Two of these line up a tool plate on a robot's tool changer and carry its twist. They stand 110 mm apart on an aluminium plate. Each plate hole, measured from the coupling face, is 10 mm in diameter for 10 mm, with a small chamfer, then threaded M6 down to 23 mm and drilled to 26.

The tool brings a hardened 10 mm bush, which bears on the first 5 mm above the face. Worst twist puts 1,364 N sideways on each pin, acting 2.5 mm up. The tool may arrive 1.5 mm off centre and must be led in. A lock boss beside the pins is 21 mm high and should enter first. Pins wear and will be replaced from the front with a spanner. We need 2,400 a year in a dry moulding hall.

Sliding into hard bushes wears the surface, while the thread must stay tough. The pin is turned from 16MnCr5, case hardened above the thread, ground on the shank and nickel plated.

A 9.98 mm shank fills the plate's hole for its full 10 mm, so the side load goes into the seat and not the M6 thread. Bending at the face is 1,364 × 2.5 / 98 mm³ = 35 MPa.

The shank stays cylindrical for 5 mm above the face, where the bush bears. From there it tapers to a ball nose 6.6 mm across, 1.7 mm smaller in radius, which takes up the 1.5 mm error. At 20.5 mm high it stays just below the boss.

Two flats 8 mm apart start above the bearing length and take the spanner. A 4.6 mm neck separates shank and thread.

The model, in CadQuery:

```python
"""Locating pin."""

import math
import cadquery as cq

EDGE = 0.4
PIN_D = 9.98
PIN_H = 20.5
PIN_NOSE_D = 6.6
PIN_CONE_Z = 5
PIN_FLATS = 8
PIN_SEAT_DEPTH, PIN_THREAD, PIN_END = 10, 6, -21  # the seat takes the side load, not the thread
PIN_NECK_D = 4.6
PIN_NECK_W = 2
SIDES = (-1, 1)


def pin_nose():
    """Where the cone of the locating pin meets its ball nose, as (radius, z)."""
    nose, run = PIN_NOSE_D / 2, PIN_H - PIN_NOSE_D / 2 - PIN_CONE_Z
    slope = math.atan2(PIN_D / 2, run) - math.asin(nose / math.hypot(PIN_D / 2, run))
    return nose * math.cos(slope), PIN_H - nose + nose * math.sin(slope)


pin, thread, neck_end, tip = PIN_D / 2, PIN_THREAD / 2, -PIN_SEAT_DEPTH - PIN_NECK_W, (PIN_THREAD - PIN_NECK_D) / 2
locating_pin = (
    cq.Workplane("XZ")
    .polyline([(0, PIN_H), (0, PIN_END), (thread - tip, PIN_END), (thread, PIN_END + tip), (thread, neck_end),
               (PIN_NECK_D / 2, neck_end), (PIN_NECK_D / 2, -PIN_SEAT_DEPTH), (pin - EDGE, -PIN_SEAT_DEPTH),
               (pin, EDGE - PIN_SEAT_DEPTH), (pin, PIN_CONE_Z), pin_nose()])
    .tangentArcPoint((0, PIN_H), relative=False)
    .close()
    .revolve(360, (0, 0, 0), (0, 1, 0))
)

# Spanner flats
flats = (
    cq.Workplane("XY", origin=(0, 0, PIN_CONE_Z))
    .pushPoints([(s * (PIN_FLATS + PIN_D) / 2, 0) for s in SIDES])
    .box(PIN_D, PIN_D, PIN_H, centered=(True, True, False))
)
locating_pin = locating_pin.cut(flats)

result = locating_pin
```
